- Needed: a removable lid over the hinge end of a drone's left rear arm, so a workshop can reach the hinge shaft's dowel.
- Datum: the hinge point in the arm's joint plane; x along the arm, y toward the tail, z up.
- Lower shell: carries all flight loads. Its knuckle is 15 mm across, round a hinge axis 67.5° from x toward the nose. Inside, an eye reaches 6.3 mm from that axis. Two cheeks rise to z 4.6, from 3.1 mm off centre outward.
- Screw post: top at z 3.3, at (7, 2.4), for a 1.7 x 7 mm screw. Above it, a round recess 5.5 mm across is cut into the eye and the cheek on the tail side, as room for a boss.
- Upper arm shell: begins at a 45° seam through x = 20, nearer the hinge on the nose side; the beam is about 12 mm wide there.
- Shaft head: 8.9 mm with flats 6.6 mm apart.
- Dowel: its top lies 6.3 mm from the hinge axis and must not climb out.
- Load: finger pressure only.
- 300,000 a year, outdoors.

With no flight load to carry, this can be a thin lid, but it has to look like part of the arm. It continues the knuckle and the beam in PA6-GF30, the arm's own material, with 1.1 mm walls.

The inside of the knuckle lies 7.5 - 1.1 = 6.4 mm from the hinge axis. That clears the eye, and leaves the dowel only 0.1 mm to rise, so the lid also keeps the dowel in.

One screw is enough. Its boss lands on the post at z 3.3, and the head sits on a 1.1 mm floor at z 4.4, sunk in a bore. At the root face, the opening for the shaft's head is 0.2 mm larger than the head, so the lid never bears on it. The seam is cut back to leave about 0.1 mm to the upper shell.

A small gusset fills the corner between knuckle and beam on the hull's side. The mould parts through the hinge axis.

The part in build123d (millimetres):

```python
"""Root cover left."""

import math
from functools import cache
from build123d import *

SIDES = (-1, 1)  # left, right
WALL = 1.1
PRESS = 0.03
LEAD_IN = 0.4
CLEAR_D = 2.0
HEAD_ROOM_D = 3.8
SPLIT_Z = 41.5
REAR_MOTOR = (123, 126.5, 32)
MOTOR_CANT, REAR_MOTOR_LEAN = 6, 2
FRONT_HINGE, FRONT_FOLD = (-73.5, 37.2, 74), 111
REAR_HINGE, REAR_SWEEP, REAR_FOLD, REAR_ROOT = (35, 35.5, SPLIT_Z), 23, 172, 4.5
REAR_ROOT_D = 15
POD_HEIGHT = 11.5
REAR_BEAM = [(-1, 7, 9), (4, 12.4, 14), (104, 10.8, 10.2), (113, 11.8, 9.8), (120, 16, 8.4)]
REAR_BEAM_LEAN = 11.3
ROOT_COVER_X, ROOT_SCREW, ROOT_BOSS_Z, ROOT_SCREW_Z = 20, (7, -2.4), 3.3, 4.4
ROOT_GUSSET = [(-2.2, -3.85, 0.4), (4.4, -6.55, 0.5), (4.9, -2, 0.5), (-1.2, -2, 0.4)]
CAM_D = 8.9
CAM_FLATS = 6.6
CAM_HEAD = 5.5


def polar(radius, angle):
    return radius * math.cos(math.radians(angle)), radius * math.sin(math.radians(angle))


def sided(plane, side):
    """A plane of the right side, or its twin on the left."""
    origin, x_dir, z_dir = (Vector(v.X, side * v.Y, v.Z) for v in (plane.origin, plane.x_dir, plane.z_dir))
    return Plane(origin, x_dir, z_dir)


def facing(origin, axis, toward):
    """A plane square to the axis, with its x as near to toward as can be."""
    axis, toward = Vector(axis).normalized(), Vector(toward)
    return Plane(Vector(origin), toward - axis * toward.dot(axis), axis)


def within(outer, plane):
    """The plane in the coordinates of another."""
    return Plane(outer.location.inverse() * plane.location)


def shifted(plane, place):
    return Plane(plane.location * place)


FRONT_AXIS = Vector(0, *polar(1, 90 - MOTOR_CANT))
FRONT_PIVOT = facing(FRONT_HINGE, FRONT_AXIS, (0, -1, 0))
REAR_AXIS = Vector(*polar(1, 90 + REAR_SWEEP))
REAR_POD = facing(REAR_MOTOR, FRONT_AXIS.rotate(Axis.Y, -REAR_MOTOR_LEAN), Vector(REAR_MOTOR) - REAR_HINGE)
REAR_RUN = REAR_POD.offset(-POD_HEIGHT / 2).origin - REAR_HINGE
REAR_ARM = Plane(REAR_HINGE, REAR_RUN, REAR_RUN.cross(REAR_AXIS))
REAR_PIVOT = facing(Vector(REAR_HINGE) - REAR_AXIS * REAR_ROOT, -REAR_AXIS, (-1, 0, 0))
PIVOTS = [sided(plane, s) for plane in (FRONT_PIVOT, REAR_PIVOT) for s in SIDES]
FOLDS = (FRONT_FOLD, FRONT_FOLD, REAR_FOLD, REAR_FOLD)
CAMS = [shifted(pivot, Rot(0, 0, s * fold / 2)) for pivot, s, fold in zip(PIVOTS, SIDES * 2, FOLDS)]


def oblong(x0, x1, y0, y1, radius=0):
    return [(x0, y0, radius), (x1, y0, radius), (x1, y1, radius), (x0, y1, radius)]


def bends(corners):
    """Each corner with its radius, and the directions into it and out of it."""
    points = [Vector(x, y) for x, y, _ in corners]
    for k, point in enumerate(points):
        yield point, corners[k][2], (point - points[k - 1]).normalized(), (points[(k + 1) % len(points)] - point).normalized()


def inset(corners, depth):
    """The outline moved inward."""
    hand = math.copysign(1, sum(a[0] * b[1] - a[1] * b[0] for a, b in zip(corners, [*corners[1:], corners[0]])))
    moved = []
    for point, radius, into, out in bends(corners):
        point += Vector(0, 0, hand).cross(into + out) * (depth / (1 + into.dot(out)))
        convex = math.copysign(1, hand * into.cross(out).Z)
        moved.append((point.X, point.Y, radius and max(radius - convex * depth, 0.3)))
    return moved


def outline(corners, z=0, plane=Plane.XY):
    """A closed wire through corners (x, y, radius)."""
    runs = []
    for point, radius, into, out in bends(corners):
        half = math.radians(into.get_angle(out)) / 2
        if radius:
            reach, sag = radius * math.tan(half), radius * (1 / math.cos(half) - 1)
            runs.append([point - into * reach, point + (out - into).normalized() * sag, point + out * reach])
        else:
            runs.append([point])
    runs = [[plane.from_local_coords((p.X, p.Y, z)) for p in run] for run in runs]
    edges = []
    for run, following in zip(runs, [*runs[1:], runs[0]]):
        edges += [Edge.make_three_point_arc(*run)] if len(run) == 3 else []
        edges.append(Edge.make_line(run[-1], following[0]))
    return Wire(edges)


def slab(corners, z0, z1, draft=1.0, plane=Plane.XY):
    """An outline drawn from z0 to z1, narrowing by the draft."""
    if not draft:
        return Solid.extrude(Face(outline(corners, z0, plane)), plane.z_dir * (z1 - z0))
    far = inset(corners, abs(z1 - z0) * math.tan(math.radians(draft)))
    return Solid.make_loft([outline(corners, z0, plane), outline(far, z1, plane)], ruled=True)


def turned(profile, plane=Plane.XY, start=0, angle=360):
    """A profile (radius, z) revolved about the plane's normal."""
    wire = Wire.make_polygon([plane.from_local_coords((*polar(r, start), z)) for r, z in profile])
    return Solid.revolve(Face(wire), angle, Axis(plane.origin, plane.z_dir))


def peg(at, diameter, z0, z1, draft=1.0, plane=Plane.XY):
    """A round boss or core pin with this diameter at z0, narrowing toward z1; a negative draft widens it."""
    far = diameter / 2 - abs(z1 - z0) * math.tan(math.radians(draft))
    return turned([(0, z0), (diameter / 2, z0), (far, z1), (0, z1)], shifted(plane, Pos(*at)))


def beyond(plane, side=1, reach=400):
    """All that lies on one side of a plane."""
    return slab(oblong(-reach, reach, -reach, reach), 0, side * reach, 0, plane)


def cut(*tools):
    add(list(tools), mode=Mode.SUBTRACT)


def beam(rows, lean, side, wall, plane):
    """The upper or lower half of an arm's beam; it runs 1 mm past the parting."""
    slope, wires = math.tan(math.radians(lean)), []
    for x, width, height in rows:
        foot, top = width / 2 - wall + slope, height / 2 - wall
        crown, radius = foot - (top + 1) * slope, min(3.2, width / 4) - wall
        corners = [(-foot, -side, 0), (foot, -side, 0), (crown, side * top, radius), (-crown, side * top, radius)]
        wires.append(outline(corners, x, shifted(plane, Plane.YZ.location)))
    return Solid.make_loft(wires, ruled=True)


def half_of(body, side, wall, parting):
    return body - beyond(parting.offset(-side * wall / 2), -side)


def cam_socket(plane, play=-PRESS):
    """The keyed seat of a hinge shaft's head, with its flats across x."""
    r, flat = (CAM_D + play) / 2, (CAM_FLATS + play) / 2
    head = turned([(0, 1), (r + LEAD_IN, 1), (r + LEAD_IN, 0), (r, -LEAD_IN), (r, -CAM_HEAD - 0.1), (0, -CAM_HEAD - 0.1)], plane)
    return head & slab(oblong(-flat, flat, -6, 6), 2, -8, 0, plane)


@cache
def rear_arm_body(side, wall=0.0):
    """In the arm's own plane, which holds the beam and the hinge's axis."""
    pivot, r = within(REAR_ARM, REAR_PIVOT), REAR_ROOT_D / 2 - wall
    section = [(0, 1, 0), (r, 1, 0), (r, wall - 11.4, 5.5 - wall), (0, wall - 11.4, 0)]
    knuckle = Solid.revolve(Face(outline(section, 0, shifted(pivot, Rot(0, 0, -side * 90) * Plane.XZ.location))), 360, Axis(pivot.origin, pivot.z_dir))
    body = knuckle + beam(REAR_BEAM, REAR_BEAM_LEAN, side, wall, Plane.XY) - beyond(pivot.offset(-wall))
    return half_of(body, side, wall, Plane.XY)


def root_seam():
    return Plane((ROOT_COVER_X, 0, 0), z_dir=(1, 1, 0))


@cache
def make_root_cover_right():
    with BuildPart() as cover:
        add([rear_arm_body(1), slab(ROOT_GUSSET, 0, REAR_ROOT_D / 2 - 0.2, 2)])
        cut(rear_arm_body(1, WALL), beyond(root_seam().offset(-0.05)))
        add(peg(ROOT_SCREW, HEAD_ROOM_D + 1.5, ROOT_BOSS_Z, 9, -0.6) & rear_arm_body(1, WALL / 2))
        cut(cam_socket(within(REAR_ARM, CAMS[3]), 0.2))
        cut(peg(ROOT_SCREW, HEAD_ROOM_D - 0.3, ROOT_SCREW_Z, 9, -1), peg(ROOT_SCREW, CLEAR_D, ROOT_BOSS_Z - 0.1, 6, -0.6))
    return cover.part


right = make_root_cover_right()

with BuildPart() as left:
    add(right)
    mirror(about=Plane.XZ, mode=Mode.REPLACE)

result = left.part
```
